Two bearings carry a bicycle's freehub, and a tube between their inner rings sets their distance under clamping. Positions are in mm from the inboard bearing's face.
- The outer rings' shoulders are 17.6 ±0.025 apart. Once clamped with 7 kN, the inner rings should stand equally far apart.
- Both inner rings have a 15 bore and may be touched up to 17.8 diameter.
- The space round the tube is a 22 bore that turns with the outer rings.
- A 14.97 axle, its end chamfered by 0.7, slides through after both bearings are pressed in, so the tube must already be centred.
- 30,000 a year.

The clamp shortens the tube, so it starts long. With a 15.1 mm bore and 17.5 mm outside it has 61.5 mm² of section. In 7075-T6, 7,000 x 17.63 / (61.5 x 71,000) = 0.03 mm, hence a length of 17.63. The stress is 114 MPa, well below yield.

A plain tube could drop sideways by 2.25 mm and block the axle. A collar 21.6 mm across and 1.5 mm wide, near the outboard end, holds it within 0.2 mm of centre in the 22 mm bore. That is more than the axle's 0.065 mm of play per side, but the 0.7 mm chamfer on its end lifts the tube into line. Beyond the collar a 0.5 mm nose returns to 17.5 mm, so that only the inner ring is touched.

It is turned, and both ends are faced to length.

CAD program (OpenSCAD, mm):

```openscad
// Spacer tube. Z runs outboard from the inboard bearing's face; sizes named _AT are measured from the hub's left end face.

$fn = 96;

BODY_AXLE_D = 15;
BEARING_W = 7;
TUBE_SQUEEZE = 0.03;
INNER_BEARING_AT = 92.4;
OUTER_BEARING_AT = 117;
TUBE_AT = INNER_BEARING_AT + BEARING_W;
SPACER_D = 17.5;
SLIDE_PLAY = 0.1;
TUBE_COLLAR_D = 21.6;
TUBE_COLLAR_W = 1.5;
NOSE_W = 0.5;  // the tube touches the inner rings only

TUBE_W = OUTER_BEARING_AT - TUBE_AT + TUBE_SQUEEZE;
TUBE_COLLAR = TUBE_W - NOSE_W - TUBE_COLLAR_W;

eps = 0.01;

module collar() {
    translate([0, 0, TUBE_COLLAR])
        cylinder(d = TUBE_COLLAR_D, h = TUBE_COLLAR_W);
}

difference() {
    union() {
        cylinder(d = SPACER_D, h = TUBE_W);
        collar();
    }
    translate([0, 0, -eps])
        cylinder(d = BODY_AXLE_D + SLIDE_PLAY, h = TUBE_W + 2 * eps);
}
```
